We need the part that carries two pump drives and the filter holders behind a bay's back wall. Places are x/z in mm from the bay's middle and the bench.

Pump axes: 12/413 and -14/293. On each, a 24 spigot enters from either side, and the two shafts must line up. Around each axis: M4 screws from the front at ±28/-12.5, from behind at ±23.57/±23.57, and a 3 drain 17.5 below. Each drive weighs 1.35 kg, centred about 65 behind the plate, and reacts 1.9 N m.

Four posts hold it, M4, at ±256/190 and ±256/440. Holders' 3.5 screws pass at -169/387, -155/387, -169/237, -155/237, 136.2/388.4, 122.8/392.4, 171.7/263.4, 158.3/267.4, 79.4/195.1, 65.6/197.3, -162/171, 105.6/309.9, 141.1/184.9, 69.7/178.4, -217.5/344, -207.5/344.

Screw tips stand 2.6 out of the wall at 123/285, 165/361, 28/218, -81/171; nuts, up to 21 across, at -88/459 and 99/459. Yearly: 60.

Everything here lies in one plane, so a flat plate does it: 532 x 296 mm, laser-cut from 6061-T6. Six millimetres gives the M4 threads one and a half diameters, so no nuts are needed behind the pumps.

Strength is no issue. Both drives together hang about 1,700 N mm on the plate, and a strip only 100 mm wide would take that at 1,700 / (100 x 6²/6) = 3 MPa.

Alignment matters more. Head and motor mount share one 24 mm bore on each axis, and both bores are finished in one set-up after the laser. A 0.4 mm chamfer on the front leads the pump in.

Holes of 6 mm clear the screw tips, and two notches in the top edge, 40 mm wide, clear the nuts, so the plate can lie flat on the wall. Four windows take out about 0.43 kg.

The model, in CadQuery:

```python
"""Carrier, seen from the front: X runs right from the bay's middle, Y is the brief's z, up from the bench, and Z = 0 is the plate's back, with its front toward +Z."""

import cadquery as cq

CLEAR_M4 = 4.5
CARRIER_POSTS = [(x, z) for x in (-256, 256) for z in (190, 440)]
CARRIER_T, CARRIER_W, CARRIER_Z = 6, 532, (162, 458)
CARRIER_WINDOWS = [(-145, 310, 96, 110), (180, 328, 120, 70), (-55, 214, 130, 44), (215, 400, 50, 40)]  # x, z, width, height
PUMPS = {"upper": (12, 413), "lower": (-14, 293)}
SPIGOT_D = 24
HEAD_SCREWS = [(-28, -12.5), (28, -12.5)]
LEAD_IN = 0.4
WEEP_D, WEEP_R = 3, 17.5  # what passes the shaft seal drains back into the bay, under the head
CARTRIDGE = (-162, 44, 316, 0)
CARTRIDGE_CLIPS = (71, -79)
CAP_NUT_Z = (123, 140)
CAPSULES = [(125.5, 40, 377, 16.5), (161, 40, 252, 16.5)]
CAPSULE_L = 130
CAPSULE_CLIP = 14
FINAL = (75, 46, 212, 9)
FINAL_L = 58
FINAL_CLIP = -16
CLIP_SCREWS = 14
REST_D = 10
SCREW_ROOM = 6
WALL_CLIPS = {"link": (123, 285, 55), "permeate": (-59, 486, 55), "medium": (-42, 469, 225), "fine": (165, 361, 62), "feed": (28, 218, 88)}  # x, z, and the tube's heading up from the right
GLAND_AT = (-88, 459)
TEE = (-81, 58, 131)
BRANCH_CLIP_Z = 171
LINE_SENSOR_AT = (99, 459)
VALVE_AT = (-211, 344)
VALVE_SCREWS = (-6.5, 3.5)
MOTOR_P = 47.14  # pitch of the four screw holes


def leaning(axis, across, along):
    """The x and z of a point on a leaning filter, across and along its axis."""
    x, y, z, lean = axis
    place = cq.Location((x, y, z), (0, lean, 0)) * cq.Location((across, 0, along))
    p = place.toTuple()[0]
    return p[0], p[2]


MOTOR_HOLES = [(x * MOTOR_P / 2, y * MOTOR_P / 2) for x in (-1, 1) for y in (-1, 1)]
FILTER_CLIPS = [(CARTRIDGE, z) for z in CARTRIDGE_CLIPS] + [(c, CAPSULE_CLIP) for c in CAPSULES] + [(FINAL, FINAL_CLIP)]
FILTER_ENDS = [(CARTRIDGE, CAP_NUT_Z[1]), *((capsule, CAPSULE_L / 2) for capsule in CAPSULES), (FINAL, FINAL_L / 2)]
RESTS = [leaning(axis, 0, -end - REST_D / 2) for axis, end in FILTER_ENDS]
CLIP_HOLES = [leaning(axis, side * CLIP_SCREWS / 2, z) for axis, z in FILTER_CLIPS for side in (-1, 1)] + RESTS + [(VALVE_AT[0] + x, VALVE_AT[1]) for x in VALVE_SCREWS]
WALL_CLIP_SCREWS = [(x, z) for x, z, _ in WALL_CLIPS.values()] + [(TEE[0], BRANCH_CLIP_Z)]
WEEPS = [(x, z - WEEP_R) for x, z in PUMPS.values()]
PUMP_SCREWS = [(x + dx, z + dz) for x, z in PUMPS.values() for dx, dz in HEAD_SCREWS + MOTOR_HOLES]


def rounded(x, z, w, h):
    """A block as thick as the plate, with rounded corners, drawn on the plate's front."""
    return (
        cq.Workplane("XY", origin=(0, 0, CARRIER_T))
        .moveTo(x, z)
        .rect(w, h)
        .extrude(-CARRIER_T)
        .edges("|Z")
        .fillet(10)
    )


carrier = rounded(0, sum(CARRIER_Z) / 2, CARRIER_W, CARRIER_Z[1] - CARRIER_Z[0])
for window in CARRIER_WINDOWS:
    carrier = carrier.cut(rounded(*window))
for x, _ in (GLAND_AT, LINE_SENSOR_AT):
    carrier = carrier.cut(rounded(x, CARRIER_Z[1], 40, 40))

carrier = (
    carrier
    .pushPoints(WEEPS).hole(WEEP_D)
    .pushPoints(WALL_CLIP_SCREWS).hole(SCREW_ROOM)
    .pushPoints(CARRIER_POSTS + CLIP_HOLES).hole(CLEAR_M4)
    .pushPoints(list(PUMPS.values())).hole(SPIGOT_D)
    .pushPoints(PUMP_SCREWS).hole(4)  # M4
)

# The spigot holes have the largest radius on the front
carrier = carrier.faces(">Z").edges(cq.selectors.RadiusNthSelector(-1)).chamfer(LEAD_IN)

result = carrier
```
